The angle encoder on top of a robot's upper-arm drive needs a cover against knocks and cleaning cloths, 60 a year. The cover stands on a flat plate 68 mm square with 12 mm corner radii, and four M4 × 45 screws at ±27.5 mm from the shaft's axis pass through it and the 12 mm plate into the drive's housing, where at least 8 mm of thread should hold. From that axis and the plate's face, the encoder is 38 mm across and 16 mm high, with ears reaching 28.5 mm out, and its lead rises 12 mm off the axis into a conduit gland with an M16 thread 5 mm long.

I mill the cap from aluminium plate and anodise it. It follows the plate's square outline, so the joint has no ledge to collect dirt.

A round pocket is the quickest to cut. At 60 mm it clears the ears by 1.5 mm and leaves 4 mm of wall at the middle of each side, with full metal in the corners for the 4.5 mm screw holes.

The pocket is 18 mm deep under a 4 mm roof. The gland's thread comes 1 mm through the roof and still stays 1 mm above the encoder. That makes the cap 22 mm high, and the screws reach 45 - 22 - 12 = 11 mm into the housing. The gland hole sits straight above the lead, 12 mm off the axis, so the lead needs no bend inside.

The model, in build123d:

```python
"""Red cap."""

from build123d import *

SMALL = dict(size=68, corner=12, length=112, bore=62, drum=20, vane=8, root=8, pad=20, pin=(6, 12), tie=27.5, screw=4, shaft=12, bearing=(12, 28, 8), port=12.5, port_z=70,
             face_seal=(64, 1, 1.4, 0.75), dowel=(30, -21), shoe_dowel=(17, 8))
CAP_H, CAP_WALL, CAP_BORE, CAP_GLAND_X = 22, 4, 60, 12
CLEAR = {3: 3.4, 4: 4.5, 5: 5.5, 6: 6.6, 8: 9, 10: 11}
Z = Vector(0, 0, 1)
BELOW = (Align.CENTER, Align.CENTER, Align.MAX)
SIGNS = [(1, 1), (-1, 1), (-1, -1), (1, -1)]


def at(point, way=Z, across=None):
    """A place whose z axis points along way."""
    return Plane(origin=point, x_dir=across, z_dir=way).location


def corners(x, y, z=0):
    return [(a * x, b * y, z) for a, b in SIGNS]


def holes(points, d, depth, way=Z, lead=0):
    """Holes in a face that looks along way; lead is a chamfer at the mouth."""
    with Locations(*[at(p, way) for p in points]):
        Cylinder(d / 2, depth, align=BELOW, mode=Mode.SUBTRACT)
        if lead:
            Cone(d / 2, d / 2 + lead, lead, align=BELOW, mode=Mode.SUBTRACT)


def actuator_outline(size):
    with BuildSketch() as outline:
        RectangleRounded(size["size"], size["size"], size["corner"])
    return outline.sketch


with BuildPart() as cap:
    extrude(actuator_outline(SMALL), CAP_H)
    holes([(0, 0, 0)], CAP_BORE, CAP_H - CAP_WALL, -Z)
    holes(corners(SMALL["tie"], SMALL["tie"], CAP_H), CLEAR[4], CAP_H)
    holes([(CAP_GLAND_X, 0, CAP_H)], 16, CAP_WALL)

result = cap.part
```
